A bin lift's upper links keep its fork from tipping, and each link's fixed end turns between two lugs on an upright back plate; this is the lug on the side nearer the middle. With the lower links' pivot as datum, the back plate's face stands 75 mm behind and its top edge 150 mm above, and the upper pivot, a 20 mm pin, lies 32.2 mm behind and 119.2 mm above; the link is 20 mm thick with 1 mm free on each side. A full 600 kg bin pulls each lug with about 12 kN along a link that swings from 44° below level to 64° above it, and the yearly need is 160.

The pull turns through more than 100° but always stays in the link's plane, so a flat plate on edge is stiff in every position. It is 10 mm S355, laser cut, with the pin hole reamed to 20 mm.

Round the pin a 30 mm radius leaves 20 mm of steel. The 12 kN pull gives 60 MPa of bearing pressure and 30 MPa across the two sides of the eye.

From the eye the outline widens to a foot 130 mm long, from 20 mm above the lower pivot up to the back plate's top edge. The pin is only 43 mm from that plate and 34 mm above the foot's middle, so the moment at the weld stays under 0.7 kN m. Over 130 × 10 mm that adds under 25 MPa, and the long foot mainly keeps the weld lightly loaded.

CAD program (OpenSCAD, mm):

```openscad
// Upper lug.

$fn = 96;

NOSE_X = 1460;
BIN_PIVOT_X = 1545;
TOP_PIN = [-25, 130];
BIN_UP = [48.5, 64];
UPPER_SETBACK = swung(13, 0, (BIN_UP[0] + BIN_UP[1]) / 2);  // a longer upper link tips the fork's nose to the ground on the way down
UPPER_PIVOT = TOP_PIN - UPPER_SETBACK;
BACK_T = 10;
BACK_Z = [-215, 150];
BACK_X = NOSE_X + BACK_T - BIN_PIVOT_X;
LUG_T = 10;
SMALL_PIN = 20;

function swung(x, y, angle) =
    [x * cos(angle) - y * sin(angle), x * sin(angle) + y * cos(angle)];

module lug() {
    linear_extrude(height = LUG_T, center = true)
        difference() {
            hull() {
                translate(UPPER_PIVOT) circle(r = 30);
                polygon([UPPER_PIVOT, [BACK_X, BACK_Z[1]], [BACK_X, 20]]);
            }
            translate(UPPER_PIVOT) circle(d = SMALL_PIN);
        }
}

lug();
```
